The ends of a gantry beam travel past people at waist height, at up to 20 m/min. Each end is a flat welded plate, 150 mm wide and 240 high, with visible weld seams. Design the cap that covers it and leaves nothing sharp for an arm or a sleeve.

From the middle of the end plate: four M4 standoffs stand at 42 mm to each side and 75 mm up and down, and their faces are 14 mm off the plate. Guide rails run right to the beam's end along its front, so the cap may not be wider than the beam, nor higher. It may stand out 25 mm at most.

It carries no load beyond a knock. It comes off with a hand tool. Two per machine, 240 a year.

A shallow folded pan suits this: 1.5 mm DC01, laser-cut, bent on the brake, welded at the corners and powder-coated.

The upright edges are the ones that meet people as the beam travels, so they are bevelled. The face is only 120 mm wide, and a 20 mm flange folds back at 45° on each side. That adds 14.1 mm a side and makes 148 mm, inside the beam's 150.

Top and bottom fold back square by 15.5 mm: 14 of standoff and 1.5 of sheet. Their edges therefore end at the end plate and close the gap from above and below, but only over the middle 115.5 mm. The flanges stop short of the corners, so the four folds do not collide.

Folds alone would not make the corners safe. Between the end of each bevel and the end plate a three-cornered hole of about 15 by 14 mm would stay open, and the bare sheet ends round it could scratch an arm or catch a sleeve. The bevels therefore reach the inner faces of the top and bottom flanges; 2.25 mm shorter, they would leave a slot too wide to weld in 1.5 mm sheet. At each of the four corners a triangle of the same sheet, in line with the top or bottom flange, fills the hole. It is welded right through to flange and bevel, and ground to an outside radius of 3 mm, like the folds. That leaves 0.8 mm of metal at the thinnest, enough for a knock.

The end plate's own corners are rounded to 7.5 mm, so the cap's corners stand about 1.5 mm past them. Their rear edges are filed round there before coating.

Four 4.5 mm holes take the screws. The cap stands 15.5 mm out.

The model, in CadQuery, shows the corners as welded and ground:

```python
"""Beam cap. Lies on its face."""

import math
import cadquery as cq

SHEET = 1.5
STAND_OFF = 14
BEAM_TUBE = (150, 240, 5)
CAP_FACE = 120
BEVEL = 20
FLANGE_INSET, BEVEL_INSET = 1.5 * SHEET, 2.5 * SHEET  # where the model's corner pieces begin; the bevels' own sheet runs on to the flanges
CAP_SCREWS = [(y, z) for y in (-42, 42) for z in (-75, 75)]
CLEAR = {3: 3.4, 4: 4.5, 5: 5.5, 6: 6.6, 8: 9, 10: 11}


def setback(angle):
    """How far from the corner a fold begins."""
    return 2 * SHEET * math.tan(math.radians(angle) / 2)


def flange(plane, edge, width, angle, length):
    """A pair of flanges folded upward at a distance edge either side of the middle, with an inside radius of SHEET.

    The length runs along the underside from the corner.
    """
    a = math.radians(angle)
    inside, outside = SHEET, 2 * SHEET

    def on(radius, turn):
        return (edge - setback(angle) + radius * math.sin(turn), outside - radius * math.cos(turn))

    end = (edge + length * math.cos(a), length * math.sin(a))
    return (
        cq.Workplane(plane)
        .moveTo(*on(outside, 0))
        .threePointArc(on(outside, a / 2), on(outside, a))
        .lineTo(*end)
        .lineTo(end[0] - SHEET * math.sin(a), end[1] + SHEET * math.cos(a))
        .lineTo(*on(inside, a))
        .threePointArc(on(inside, a / 2), on(inside, 0))
        .close()
        .extrude(width / 2, both=True)
        .mirror("YZ" if plane == "XZ" else "XZ", union=True)
    )


def leaning_block(w, z, h, lean=1):
    """A block between two heights, whose right and left sides lean outward at 45°, or inward with a lean of -1; w is half its width at z = 0."""
    (a, low), (b, high) = [(w + lean * level, level) for level in z]
    return (
        cq.Workplane("XZ")
        .polyline([(-a, low), (a, low), (b, high), (-b, high)])
        .close()
        .extrude(h / 2, both=True)
    )


w, h, back = CAP_FACE / 2, BEAM_TUBE[1], STAND_OFF + SHEET

# the ends of the bevels and the four triangles, as welded and ground
corners = (
    leaning_block(w, (0, back), h)
    .edges("not >Z")
    .fillet(2 * SHEET)  # all but the rear edges, to the folds' outside radius
    .cut(leaning_block(w - SHEET * math.sqrt(2), (SHEET, back), h - 2 * SHEET))
    .intersect(leaning_block(w + BEVEL * math.sqrt(2), (0, back), h, -1))  # ends them in line with the bevels' ends
    .cut(cq.Workplane().box(CAP_FACE - 2 * FLANGE_INSET, 2 * h, 4 * back))
    .cut(cq.Workplane().box(2 * CAP_FACE, h - 2 * BEVEL_INSET, 4 * back))
)

cap = (
    cq.Workplane()
    .rect(CAP_FACE - 2 * setback(45), h - 2 * setback(90))
    .pushPoints(CAP_SCREWS)
    .circle(CLEAR[4] / 2)
    .extrude(SHEET)
    .union(flange("YZ", h / 2, CAP_FACE - 2 * FLANGE_INSET, 90, STAND_OFF + SHEET))
    .union(flange("XZ", w, h - 2 * BEVEL_INSET, 45, BEVEL))
    .union(corners)
)

result = cap
```
